A 700 g drone spins up while standing on a skid that stays still. The axle between them stands in the skid and carries the drone's two foot bearings. Heights are from the underside of the lower bearing.

- Bearings: 6 mm bore, 3 mm wide, inner ring 7 mm outside. The upper one's top face is at +14.7 mm. The housing between them is printed and may come out 0.3 mm long.
- Skid: a 7 mm bore, open at the top from −0.4 mm, with a 2.7 mm cross hole at −4.4 mm.
- Floor: at −11.9 mm; the axle must not touch it.
- The drone must not lift off its axle in flight, and the bearings must never be clamped.
- Worst load: the full weight landing on one end of the skid, 62 mm from the axis.
- Speed up to 640 rpm; 5 a year.

Both bearings must run on one true diameter, so the journal, shoulder and thread are turned in one chucking. The journal is 5.98 mm and slides into the bearings. Below it the axle steps up to 6.98 mm. That shoulder carries the drone's weight through the lower inner ring, and the same diameter fits the skid's bore.

The journal stands 0.5 mm above the upper bearing. A washer and an M3 screw therefore clamp against the axle's end and not the bearing, even if the housing is 0.3 mm long. The thread is 7 mm deep.

Landing on the skid's end bends the axle with 7 N × 62 mm = 0.43 N m. Beside the shoulder that gives 434 / 21 mm³ = 21 MPa. 7075 carries this many times over and is lighter than steel.

A 2.7 mm cross hole takes the bolt that fixes the axle in the skid. The lower end stops 3 mm above the floor.

CAD program (build123d, mm):

```python
"""Foot axle. Stands in the skid and carries the foot's bearings on its shoulder; a screw and washer keep it in them. Z = 0 lies 88.1 mm above the underside of the lower bearing."""

from build123d import *

M25_HOLE = 2.7
M3_TAP_DRILL = 2.5
EDGE = 0.3
SPAR_D = 6
SMALL_RING_D = 7
SMALL_FLANGE_T = 0.6
FOOT_TOP = -74
FOOT_BOTTOM = -87.5
SKID_BOLT_Z = -92.5
AXLE_FROM, AXLE_PLAY, AXLE_THREAD, AXLE_FIT = -97, 0.5, 7, 0.02  # the craft spins on this axle while it stands on its skid
AXLE_SHOULDER, AXLE_TO = FOOT_BOTTOM - SMALL_FLANGE_T, FOOT_TOP + SMALL_FLANGE_T + AXLE_PLAY
BASE = (Align.CENTER, Align.CENTER, Align.MIN)

with BuildPart() as axle:
    with Locations((0, 0, AXLE_FROM)):
        Cylinder((SMALL_RING_D - AXLE_FIT) / 2, AXLE_SHOULDER - AXLE_FROM, align=BASE)
        Cylinder((SPAR_D - AXLE_FIT) / 2, AXLE_TO - AXLE_FROM, align=BASE)
    chamfer([axle.edges().sort_by(Axis.Z)[k] for k in (0, -1)], EDGE)
    with Locations((0, 0, AXLE_TO)):
        Hole(3 / 2, AXLE_THREAD)
        Hole(M3_TAP_DRILL / 2, AXLE_THREAD + 2)
    with Locations(Plane.XZ), Locations((0, SKID_BOLT_Z)):
        Hole(M25_HOLE / 2)

result = axle.part
```
